A mobile robot drives its front against a dock to charge with 28.6 V and 20 A, and this part holds its two contacts. Datum is the middle of the base plate's front edge, on its upper face (x sideways, y rearward, z up, mm). The contacts lie at x ±9, z 7 and face forward. Each has a head 10 in diameter, 8 across two flats and 8 long, and a 7 mm shank 22 long; it must not turn while its cable is screwed on behind. The shank must stand out 2.5 mm behind this part, where a rubber washer 3 mm thick under the cable's lug takes up the play. The plate has M4 threads at x ±26, y 8, and a cover screw's tip comes up at x 0, y 15. The skirt's outer face stands at y −12, with a window of 41 x 18 centred on z 7. If the robot keeps driving, the dock pushes with 300 N. Fifty are made a year, for indoor use.

The part has to insulate, hold two flatted heads and fill a window, all in one small body. Sintered PA12 gives that without a mould, which 50 a year would not repay.

A block 64 x 18 x 15.5 mm stands on the plate over the two M4 threads. From it a nose of 40 x 17 mm reaches out to y −12, level with the skirt, with 0.5 mm of gap round it in the window. The nose hangs 1.5 mm below the plate's upper face, so it starts 0.5 mm ahead of the edge.

Each contact sits in a pocket with flats, 0.5 mm larger than its head, which stops it turning. Its face lies 0.5 mm back from the nose, and 7.5 mm of plastic separates the two pockets. The block ends at y 16, so that the shank stands out 2.5 mm for the washer. Behind each head about 26 mm² of shoulder take 150 N, or 6 MPa. A small relief under the block clears the cover screw's tip.

CAD program (CadQuery, mm):

```python
"""Charge port. Stands on the chassis plate's front edge; its nose reaches through the skirt."""

import math
import cadquery as cq

WALL, DRAFT = 3, 3
SEAM = 0.5  # shadow gap between two covers
GLUE = 0.15  # bond line
SKIRT_LOW = 35
SKIRT_R = 311
SKIRT_FLAT = 293
BLOCK_H = 40
BLOCK_REACH = 26
BLOCK_FACE = 23
FRONT_BLOCKS, REAR_BLOCKS = [0, 41, -41, 63, -63], [117, -117, 152, -152]  # angles of the blocks bonded inside the skirt, which its screws pass through
CHASSIS_Z = 122
CHASSIS_T = 5
CHASSIS_FLAT = 276
CHASSIS_TOP = CHASSIS_Z + CHASSIS_T
PORT_Z, PORT, PORT_CORNER, PORT_NOSE = 134, (40, 17), 4, 12
PORT_BLOCK, PORT_SCREW = (64, 18, 15.5), (26, 8)
CONTACT_X, CONTACT_D, CONTACT_FLATS, CONTACT_HEAD_L, CONTACT_SUNK = 9, 10, 8, 8, 0.5
CONTACT_SHANK_D = 7
CONTACT_PLAY = 0.5
PORT_BACK = 16
CLEAR = {3: 3.4, 4: 4.5, 5: 5.5, 6: 6.6, 8: 9}


def tan(degrees):
    return math.tan(math.radians(degrees))


def both(points):
    """Each point and its mirror image across the robot's middle."""
    return [(side * x, *rest) for x, *rest in points for side in (1, -1)]


def polar(radius, degrees):
    """A point at an angle from the robot's front."""
    return radius * math.sin(math.radians(degrees)), -radius * math.cos(math.radians(degrees))


BLOCK_MIDDLE = BLOCK_H - BLOCK_FACE / 2  # from a block's seat to the middle of its bonded face
SKIRT_BLOCK_R = SKIRT_R - (CHASSIS_Z - BLOCK_MIDDLE - SKIRT_LOW) * tan(DRAFT) - WALL - BLOCK_REACH - 1.5 * GLUE
SKIRT_BLOCKS = FRONT_BLOCKS + REAR_BLOCKS
SKIRT_SCREWS = [polar(SKIRT_BLOCK_R if angle else SKIRT_BLOCK_R - SKIRT_R + SKIRT_FLAT + GLUE, angle) for angle in SKIRT_BLOCKS]  # the first is behind the flat


def contact_heads(plane, seats, depth, play=0):
    """Their flats keep the contacts from turning."""
    flats = (
        cq.Workplane(plane)
        .center(0, seats[0][1])
        .rect(4 * CONTACT_D, CONTACT_FLATS + play)
        .extrude(-depth)
    )
    return cq.Workplane(plane).pushPoints(seats).circle((CONTACT_D + play) / 2).extrude(-depth).intersect(flats)


seats = both([(CONTACT_X, PORT_Z - CHASSIS_TOP)])
front = cq.Plane.named("XZ", origin=(0, -PORT_NOSE, 0))

nose = (
    cq.Workplane("XZ", origin=(0, -SEAM, PORT_Z - CHASSIS_TOP))
    .rect(*PORT)
    .extrude(PORT_NOSE - SEAM)
    .edges("|Y")
    .fillet(PORT_CORNER)
)
skirt_screw_tip = (
    cq.Workplane("XY", origin=(0, SKIRT_SCREWS[0][1] + CHASSIS_FLAT, 0))
    .circle(3.5)
    .extrude(2)
)

port = (
    cq.Workplane("XY")
    .box(*PORT_BLOCK, centered=(True, True, False))
    .translate((0, PORT_BACK - PORT_BLOCK[1] / 2, 0))
    .union(nose)
    .cut(contact_heads(front, seats, CONTACT_HEAD_L + CONTACT_SUNK, CONTACT_PLAY))
    .copyWorkplane(cq.Workplane(front))
    .pushPoints(seats)
    .hole(CONTACT_SHANK_D + CONTACT_PLAY)
    .copyWorkplane(cq.Workplane("XY", origin=(0, 0, PORT_BLOCK[2])))
    .pushPoints(both([PORT_SCREW]))
    .hole(CLEAR[4])
    .cut(skirt_screw_tip)  # room for the tip of a skirt screw
)

result = port
```
